- Cross frame in a drone's body that stops two battery packs from sliding aft and anchors a hatch screw.
- Datum: x from the centreline, y aft, z up from the floor.
- Packs: each 65 mm wide, side by side, from z 133 to 215; rear ends at y 102. In a 3.5 g load they push aft with 172 N, shared with their straps.
- Wing spar: 22 mm tube across the body, front at y 106.2, axis at z 185.
- Keels: inner faces at x ±71, 3 mm thick, each with an upright slot 18 mm high at z 156.
- Battery tray: 2 mm thick, underside at z 131, with 18 mm wide tongues at x ±36.
- Power plugs: 27 × 14 mm at x ±32.6, z 206; they lie over this frame, pull 6.5 mm aft out of the packs, then lift away.
- Hatch screw's block: 12 mm wide, 8 mm high, top at z 224.8, x 0.
- Body skin: inside at z 126 below. Above is the hatch, which lifts off: inside at about z 235, and not to be glued to this frame.
- 120 a year.

Between packs and spar there is only 4.2 mm, which settles a flat sheet: 3 mm birch plywood, laser-cut. It stands 0.5 mm behind the packs and 0.7 mm ahead of the spar.

Tenons 18 mm high enter both keels, so the push of the packs goes mainly into them and not into the skin. Two slots of 18.2 × 2.2 mm take the tray's tongues.

The plugs must slide aft over the frame to come out, so it stops at z 196, 3 mm under them. Only a post 30 mm wide goes on up between them, with 4 mm to each plug. A hole of 12.2 × 8.2 mm in the post holds the screw's block and leaves 8.9 mm of wood on either side.

A window of 112 × 43 mm saves about 10 g. It leaves sides 15 mm wide, which the outer edges of the packs bear on, and a rail 12 mm high.

The model, in FreeCAD:

```python
"""Stop frame, drawn flat: x is the brief's x, y is its z, up from the floor, and z runs forward from the rear face, at the brief's y 105.5."""

import math
import FreeCAD as App
import Part
from FreeCAD import Vector

POD_WALL = 1.0
BOND = 0.1  # glue line between a skin and what lies in it
SEAM = 0.1  # half the glue line between two pieces that butt
PLY = 3
THIN_PLATE = 2
INCIDENCE, WING_Z = 2, 182  # the chord plane, and its height at y = 0
# one side of an aerofoil: slope, knee, nose; a curve from the nose to the knee, then straight
WING_FOIL = ((0.18, 0.62, 0.045), (0.04, 0.25, 0.022))  # upper and lower; 12% thick
TRAILING = 0.6  # half the thickness of a trailing edge
POD_X = 316
ROOT_TE = 248
NOSE_Y, NOSE_Z = -366, 153
FIREWALL_Y, PUSHER_Z = 372, 160
BELLY_Z = 125
CROWN_Z = 238
BELLY_PROFILE, CROWN_PROFILE = (0.22, 0.89, 3), (0.5, 0.5, 2)  # level between two shares of the length; fullness of the ends
POD_ROWS = [  # control rows of the blended body, which passes near them: x, nose, tail, share of the belly's depth, share of the crown's height
    (0, -368, 402, 1, 1), (17, -361, 388, 1, 0.99), (33, -336, 322, 1, 0.94), (49, -289, 284, 1, 0.86), (64, -228, 276, 1, 0.76),
    (76, -166, 266, 0.9, 0.63), (88, -112, 258, 0.62, 0.45), (106, -64, 251, 0.33, 0.25), (136, -32, 248, 0.12, 0.08),
    (170, -12, 248, 0, 0), (205, -1, 248, 0, 0), (242, 7, 248, 0, 0), (279, 14, 248, 0, 0), (POD_X, 20, ROOT_TE, 0, 0)]
POD_STEPS = 32  # points along each section
FRAME_Y = 102.5  # front face
ROOT_RIB_X = 71
KEEL_X = ROOT_RIB_X + PLY / 2
TENON = 18
TENON_Z = 156
STOP_TOP, STOP_POST = 196, 30  # the stop frame is open over the packs' sockets
BLOCK = (12, 18, 8)  # tapped block for a hatch screw, mortised into a frame
BUSH_L = 12
LATCH_Y = FRAME_Y + PLY / 2 + (BLOCK[1] - PLY) / 2
HARDPOINT, HARDPOINT_Z = (2 * ROOT_RIB_X, 34, 5), BELLY_Z + POD_WALL + BOND  # a cradle from keel to keel
TRAY_Z = HARDPOINT_Z + HARDPOINT[2]
TRAY_TENON_X = 36


def sin(degrees):
    return math.sin(math.radians(degrees))


def cos(degrees):
    return math.cos(math.radians(degrees))


def ordinate(flank, s):
    """Height of a flank over the chord line at the share s of the chord, in chords."""
    slope, knee, nose = flank
    if s > knee:
        return slope * (1 - s)
    t = min(math.sqrt(s / knee), 1)
    poles = (0, nose, slope * (1 - knee / 3), slope * (1 - knee))
    return sum(math.comb(3, k) * t**k * (1 - t) ** (3 - k) * p for k, p in enumerate(poles))


def ease(t):
    t = min(max(t, 0), 1)
    return t * t * (3 - 2 * t)


def seam_z(y):
    """Height of the seam between the pod's shells: the wing's chord line, drooping to the nose and to the pusher."""
    def chord(at_y):
        return WING_Z - at_y * sin(INCIDENCE) / cos(INCIDENCE)
    return chord(y) + (NOSE_Z - chord(NOSE_Y)) * ease(y / NOSE_Y) + (PUSHER_Z - chord(FIREWALL_Y)) * ease((y - ROOT_TE) / (FIREWALL_Y - ROOT_TE))


def fullness(s, front, rear, power):
    return math.sqrt(max(1 - max((front - s) / front, (s - rear) / (1 - rear), 0) ** power, 0))


def pod_row(u):
    """The faired row at u, which counts rows from the centre line, negative to starboard."""
    rows = [(-POD_ROWS[1][0], *POD_ROWS[1][1:]), *POD_ROWS, tuple(2 * a - b for a, b in zip(POD_ROWS[-1], POD_ROWS[-2]))]
    k = min(int(abs(u)), len(POD_ROWS) - 2)
    t = abs(u) - k
    weights = ((1 - t) ** 3, 3 * t**3 - 6 * t * t + 4, -3 * t**3 + 3 * t * t + 3 * t + 1, t**3)
    x, *rest = (sum(w * v for w, v in zip(weights, column)) / 6 for column in zip(*rows[k:k + 4]))
    return (math.copysign(x, u), *rest)


def pod_point(u, turn, side):
    """A point of the upper (1) or lower (-1) skin; turn runs from 0 at the nose to 180 at the tail."""
    x, nose, tail, belly, crown = pod_row(u)
    s = (1 - cos(turn)) / 2
    y = nose + s * (tail - nose)
    share, level, flank, profile = (crown, CROWN_Z, WING_FOIL[0], CROWN_PROFILE) if side > 0 else (belly, BELLY_Z, WING_FOIL[1], BELLY_PROFILE)
    wing = side * (1 - share) ** 2 * ((tail - nose) * ordinate(flank, s) + TRAILING * fullness(s, 0.2, 0.97, 2))
    return Vector(x, y + wing * sin(INCIDENCE), seam_z(y) + share * (level - seam_z(y)) * fullness(s, *profile) + wing)


def pod_points(u, side, depth):
    """A section from nose to tail, `depth` under the skin, that ends at the seam."""
    points, step = [], 0.01
    for k in range(POD_STEPS, -1, -1):
        turn = 180 * k / POD_STEPS
        near = min(max(turn, step), 180 - step)
        across = pod_point(u + step, near, side) - pod_point(u - step, near, side)
        along = pod_point(u, near + step, side) - pod_point(u, near - step, side)
        normal = across.cross(along)
        normal.normalize()
        outer = pod_point(u, turn, side)
        inner = outer - normal * (side * depth)
        x, y, z = inner.x, inner.y, inner.z
        if k > POD_STEPS / 2 and points:
            y = min(y, points[-1].y - (pod_point(u, turn + 180 / POD_STEPS, side).y - outer.y) / 2)
        rise = SEAM if k in (0, POD_STEPS) else max(side * (z - seam_z(y)), SEAM)
        points.append(Vector(outer.x if abs(u) == len(POD_ROWS) - 1 else x, y, seam_z(y) + side * rise))
    return points[::-1]


def spline(points):
    curve = Part.BSplineCurve()
    curve.interpolate(Points=points, Parameters=[float(k) for k in range(len(points))])
    return curve.toShape()


def pod_room(gap=BOND):
    """The solid between the pod's upper and lower skins."""
    rows = len(POD_ROWS)
    wires = []
    for k in range(2 - 2 * rows, 2 * rows - 1):
        a, b = (pod_points(k / 2, side, POD_WALL + gap) for side in (1, -1))
        wires.append(Part.Wire([
            spline(a),
            Part.LineSegment(a[-1], b[-1]).toShape(),
            spline(b),
            Part.LineSegment(b[0], a[0]).toShape(),
        ]))
    return Part.makeLoft(wires, True, False, False, 8)


def crown_z(y):
    _, nose, tail, _, _ = pod_row(0)
    return pod_point(0, math.degrees(math.acos(1 - 2 * (y - nose) / (tail - nose))), 1).z


def latch_z(y):
    """Top of a hatch screw's bush, just clear of the crown."""
    return round(max(crown_z(y - 8), crown_z(y + 8)) + 0.6, 1)


def block(x, z, width, height):
    """A block as thick as the frame, centred at x, z."""
    return Part.makeBox(width, height, PLY, Vector(x - width / 2, z - height / 2, 0))


# The frame is cut to the pod's section at its narrower face
rear_y = FRAME_Y + PLY
side_x, post_x = ROOT_RIB_X - SEAM, STOP_POST / 2
blank = [(-side_x, 0), (side_x, 0), (side_x, STOP_TOP), (post_x, STOP_TOP), (post_x, 2 * CROWN_Z),
         (-post_x, 2 * CROWN_Z), (-post_x, STOP_TOP), (-side_x, STOP_TOP)]
blank_face = Part.Face(Part.makePolygon([Vector(x, rear_y, z) for x, z in blank + blank[:1]]))
section = blank_face.common(pod_room()).Faces[0]

# Lay it flat
section.translate(Vector(0, -rear_y, 0))
section.rotate(Vector(0, 0, 0), Vector(1, 0, 0), -90)
part = section.extrude(Vector(0, 0, PLY))

# Tenons into the keels
part = part.fuse([block(x, TENON_Z, PLY + 2 * SEAM, TENON) for x in (KEEL_X, -KEEL_X)]).removeSplitter()

# Window
width, sill, top = 112, 141, 184
window = block(0, (sill + top) / 2, width, top - sill)
window = window.makeFillet(4, [e for e in window.Edges if e.BoundBox.ZLength > PLY / 2])

# Mortises for the tray and for the latch's block: x, z, width, height of what goes into them
mortises = [(s * TRAY_TENON_X, TRAY_Z + THIN_PLATE / 2, TENON, THIN_PLATE) for s in (1, -1)]
latch = (0, latch_z(LATCH_Y) - BUSH_L - BLOCK[2] / 2, BLOCK[0], BLOCK[2])
part = part.cut([window] + [block(x, z, w + 2 * SEAM, h + 2 * SEAM) for x, z, w, h in [*mortises, latch]])

result = part.removeSplitter()
Part.show(result)
```
